- One of two blades on a toy drone's rotor that turns counter-clockwise, seen from above. Four per craft, 800,000 a year.
- Lift: up to 16 g per blade at about 7,000 rpm.
- Pivot: a post of 3.0 mm, 5.7 mm from the rotor axis, between two faces 2.45 mm apart. The blade must swing out freely by spin alone, and fold by hand.
- The hub's centre post, 3.4 mm across, stands on the rotor axis.
- Room: the tip stays within 56 mm of the rotor axis. That is 3 mm short of the body's rear corner, which stands level with the rear rotors' blades, 59 mm from their axis. The front rotors' blades pass 3 mm above the nose.
- It hits walls, furniture and fingers, and should bend before it breaks.

Polypropylene bends and recovers where a stiffer plastic would snap, and it is light, which keeps the pull on the pivot down to about 8 N. Beside the hole the root has (6.9 - 3.2) x 2.35 = 8.7 mm² of section, so that pull makes less than 1 MPa.

The blade reaches 50 mm from its pivot, 56 mm from the rotor axis. The chord is widest near the root, about 15 mm, and falls to 8 mm at the tip. The pitch falls from about 17° to 9°, because the tip moves faster and needs less angle.

The section is 1.1 mm thick, 0.9 at the tip, with a rounded nose. It stays thick until a short bevel to a 0.35 mm trailing edge, so that the injection mould fills to the edge.

The root is flat, 2.35 mm thick, with a 3.2 mm hole. That leaves 0.1 mm of end play and 0.2 mm on the post, loose enough to swing out by itself.

The part in CadQuery (millimetres):

```python
"""Blade CCW."""

from math import cos, radians, sin
import cadquery as cq

PLAY = 0.2
HUB_W = 7.4
PIVOT_D = 3.0
BLADE_ROOT_T = 2.35
BLADE = [(1, -2.9, -0.1, 2.9, 0.1, 0.2, 1.1), (4.5, -5.2, -0.9, 4.9, 0.5, 0.3, 1.1), (8, -7.4, -2.6, 6.1, 1.2, 0.5, 1.1), (11.5, -8.1, -3.2, 6.3, 1.3, 0.7, 1.1), (15, -7.9, -3.2, 6.2, 1.2, 0.7, 1.1),
         *((15 + 35 * f, -7.9 + 3.9 * f, -3.2 + 2.7 * f, 6.2 - 2.3 * f, 1.2 - 0.5 * f, 0.7 - 0.3 * f, 1.1 - 0.2 * f) for f in (k / 7 for k in range(1, 8)))]
BLADE_NOSE_R, BLADE_EDGE = 0.38, 0.35  # the round leading edge, and the land of the trailing edge
BLADE_THIN, BLADE_BEVEL = 0.76, 1.2  # the section stays thick enough to fill up to the trailing edge's bevel


def polar(centre, radius, angle):
    return centre[0] + radius * cos(radians(angle)), centre[1] + radius * sin(radians(angle))


def camber_line(row):
    """Trailing edge, middle and leading edge of a blade section."""
    x, y0, z0, y1, z1, camber, _ = row
    return cq.Vector(x, y0, z0), cq.Vector(x, (y0 + y1) / 2, (z0 + z1) / 2 + camber), cq.Vector(x, y1, z1)


def aerofoil(row):
    """Two arcs that run back from a round nose, and a bevel from them to the trailing edge."""
    trailing, middle, leading = camber_line(row)
    camber = cq.Edge.makeThreePointArc(trailing, middle, leading)
    back = camber.positionAt(BLADE_BEVEL / camber.Length())
    upper, lower = ([trailing + cq.Vector(0, 0, way * BLADE_EDGE / 2), back + cq.Vector(0, 0, way * BLADE_THIN / 2),
                     middle + cq.Vector(0, 0, way * row[-1] / 2),
                     leading + cq.Vector(0, -BLADE_NOSE_R, way * BLADE_NOSE_R)] for way in (1, -1))
    return cq.Wire.assembleEdges([
        cq.Edge.makeLine(*upper[:2]), cq.Edge.makeThreePointArc(*upper[1:]),
        cq.Edge.makeThreePointArc(upper[3], leading, lower[3]),
        cq.Edge.makeThreePointArc(*lower[:0:-1]), cq.Edge.makeLine(lower[1], lower[0]),
        cq.Edge.makeLine(lower[0], upper[0])])


def make_blade_ccw():
    """It lies along +x from its pivot, with the leading edge toward +y."""
    eye, end = HUB_W / 2 - 0.25, 1.9
    a, b = polar((0, 0), eye, 78), polar((7.4, 0), end, 78)
    root = (
        cq.Workplane("XY")
        .moveTo(*a)
        .threePointArc((-eye, 0), (a[0], -a[1]))
        .lineTo(b[0], -b[1])
        .threePointArc((7.4 + end, 0), b)
        .close()
        .extrude(BLADE_ROOT_T / 2, both=True)
        .faces("|Z").edges().fillet(0.2)
    )
    wing = cq.Solid.makeLoft([aerofoil(row) for row in BLADE])
    pivot = cq.Workplane("XY").circle((PIVOT_D + PLAY) / 2).extrude(BLADE_ROOT_T, both=True)
    return root.union(cq.Workplane(obj=wing)).cut(pivot)


result = make_blade_ccw()
```
